Two equal gears pass the tool-flange drive from one spindle to another inside a robot's wrist. They mesh with each other at 84 mm centres, ratio 1:1. One design serves both, 800 a year.

Each spindle is 12 mm in diameter and has two opposite keys, 4 mm wide, 12 long and 1.5 proud. The gear is held between a bearing's inner ring at 0 and a circlip at 16 mm. Screw heads in the wall round the bearing stand up to 4 mm high, on a 51 mm circle. The gear room is an oval 90 mm wide, and its cover begins 17.5 mm from the bearing. Peak torque is 19 N m at up to 1,900 rpm, in grease.

With module 1.5, 56 teeth give exactly 84 mm centres and a tip circle of 87 mm, which leaves 1.5 mm to the wall of the room.

The screw heads shape the rest. Teeth over the full 16 mm would run into them. So the first 5 mm is a 20 mm hub resting on the bearing's inner ring, and the teeth fill the other 11 mm, 1 mm clear of the heads.

The peak force is 19,000 / 42 = 450 N, or about 450 / (11 x 1.5 x 0.41) = 67 MPa at the tooth root. Two keyways 1.8 mm deep match the spindle; shared unevenly, the more loaded key sees 117 MPa.

I hob the gear from 16MnCr5, case harden it for wear, and grind the bore. The hub's wall is still 1.9 mm at the keyways' corners.

The model, in build123d:

```python
"""Transfer gear. z = 0 is its toothed face, at the circlip; the hub's end, at z = 16, rests on the bearing."""

import math
from typing import NamedTuple
from build123d import *

Z = Vector(0, 0, 1)


def polar(radius, angle):
    return radius * math.cos(math.radians(angle)), radius * math.sin(math.radians(angle))


def oblong(length, width, radius=0, u=0, v=0):
    return [(u + a * length / 2, v + b * width / 2, radius)[: 3 if radius else 2] for a, b in ((-1, -1), (1, -1), (1, 1), (-1, 1))]


class Turned(NamedTuple):
    """A lathe piece along z from start: steps (diameter, to z) outside and inside, and circlip grooves (diameter, from z, to z)."""

    start: float
    outside: list
    inside: list = ()
    grooves: list = ()
    inner_grooves: list = ()
    chamfer: float = 0.5
    cones: tuple = ()  # the steps that end at these z slope from the diameter before
    cove: tuple = ()  # a round groove: diameter at its root, z, radius


class Gear(NamedTuple):
    """A keyed spur gear: teeth from z = 0 to width, then a hub (diameter, to z)."""

    module: float
    teeth: int
    width: float
    bore: float
    keyway: tuple
    hub: tuple = ()

    @property
    def length(self):
        return self.hub[1] if self.hub else self.width

    def blank(self):
        return Turned(0, [(self.module * (self.teeth + 2), self.width)] + [self.hub] * bool(self.hub), [(self.bore, self.length)], chamfer=0.3)


CHEEK_GEARS = (1.5, 56, 56)
BACKLASH = 0.1
KEYS = {12: (4, 2.5, 1.8), 25: (5, 3, 2.3), 40: (5, 2.5, 2.8)}  # shaft: DIN 6885 width, depth in shaft, in hub; only 12 is used here, and the others are for hollow shafts, which take smaller keys than solid ones
KEY_SIDES = {12: (1, -1), 25: (1,), 40: (1,)}
TRANSFER_GEAR = Gear(*CHEEK_GEARS[:2], 11, 12, KEYS[12][::2], (20, 16))


def outline(points, plane=Plane.XY):
    """A sketch through corners (u, v), or (u, v, radius) where they are rounded."""
    with BuildSketch(plane) as sketch:
        with BuildLine():
            Polyline(*(p[:2] for p in points), close=True)
        make_face()
        for u, v, radius in (p for p in points if len(p) == 3):
            fillet(sketch.vertices().sort_by_distance((u, v, 0))[0], radius)
    return sketch.sketch


def prism(plane, points, height, edge=0):
    solid = extrude(outline(points, plane), height, dir=plane.z_dir, mode=Mode.PRIVATE).solid()
    return solid.fillet(edge, [e for f in solid.faces().filter_by(plane) for e in f.edges()]) if edge else solid


def slab(plane, points, height, mode=Mode.ADD, edge=0):
    add(prism(plane, points, height, edge), mode=mode)


def spun(plane, points, mode=Mode.ADD):
    """Revolves corners (radius, height) about the plane's normal."""
    revolve(outline(points, Plane(plane.origin, x_dir=plane.x_dir, z_dir=-plane.y_dir)), Axis(plane.origin, plane.z_dir), mode=mode)


def rod(plane, d, low, high):
    return Solid.make_cylinder(d / 2, high - low, plane.offset(low))


def contour(piece, inside=False):
    """The corners (radius, z) of a lathe piece's outside or bore, with a chamfer on every edge."""
    steps, sign, c = (piece.inside, -1, piece.chamfer) if inside else (piece.outside, 1, piece.chamfer)
    points, z = [], piece.start
    for k, (d, to) in enumerate(steps):
        r, slope = d / 2, (d - steps[k - 1][0]) / 2 / (to - z) * (to in piece.cones)
        low, high = (min(c, sign * (d - steps[n][0]) / 4) * (steps[max(k, n)][1] not in piece.cones) if 0 <= n < len(steps) else c for n in (k - 1, k + 1))
        points += [] if slope else [(r - sign * low, z), (r, z + low)] if low > 0 else [(r, z)]
        points += [(r - slope * high, to - high), (r - sign * high, to)] if high > 0 else [(r, to)]
        z = to
    return list(dict.fromkeys(points)) or [(0, piece.start), (0, piece.outside[-1][1])]


def teeth(module, count, low, high):
    """Adds a 20 degree involute wheel, with a gap on +x."""
    pitch, rad = module * count / 2, math.radians(20)
    base, root, tip = pitch * math.cos(rad), pitch - 1.25 * module, pitch + module

    def half_gap(r):
        roll = math.acos(min(base / r, 1))
        return math.degrees((math.pi * module / 2 + BACKLASH) / 2 / pitch + math.tan(roll) - roll - math.tan(rad) + rad)

    form = max(base, pitch - 0.8 * module)
    flank = [(r, half_gap(r)) for r in (form, (form + tip) / 2, tip)]
    heel = [(root, half_gap(form) - math.degrees(0.4 * module / root)), (root + 0.13 * module, half_gap(form) - math.degrees(0.11 * module / root)), flank[0]]
    with BuildSketch(Plane.XY.offset(low)) as wheel:
        with BuildLine():
            for gap in (360 * k / count for k in range(count)):
                Line(polar(root, gap - heel[0][1]), polar(root, gap + heel[0][1]))
                Line(polar(tip, gap + flank[2][1]), polar(tip, gap + 360 / count - flank[2][1]))
                for side in (-1, 1):
                    Polyline(*(polar(r, gap + side * a) for r, a in heel))
                    ThreePointArc(*(polar(r, gap + side * a) for r, a in flank))
        make_face()
    extrude(wheel.sketch, high - low, dir=Z)


def hub_keyway(bore, width, depth, low, high):
    for side in KEY_SIDES.get(bore, [1]):
        slab(Plane.XY.offset(low), oblong(bore / 2 + depth, width, u=side * (bore / 2 + depth) / 2), high - low, Mode.SUBTRACT)


gear = TRANSFER_GEAR

with BuildPart() as wheel:
    teeth(gear.module, gear.teeth, 0, gear.width)
    if gear.hub:
        add(rod(Plane.XY, gear.hub[0], gear.width, gear.length))
    spun(Plane.XY, [(0, 0), *contour(gear.blank(), True), (0, gear.length)], Mode.SUBTRACT)
    hub_keyway(gear.bore, *gear.keyway, 0, gear.length)

result = wheel.part
```
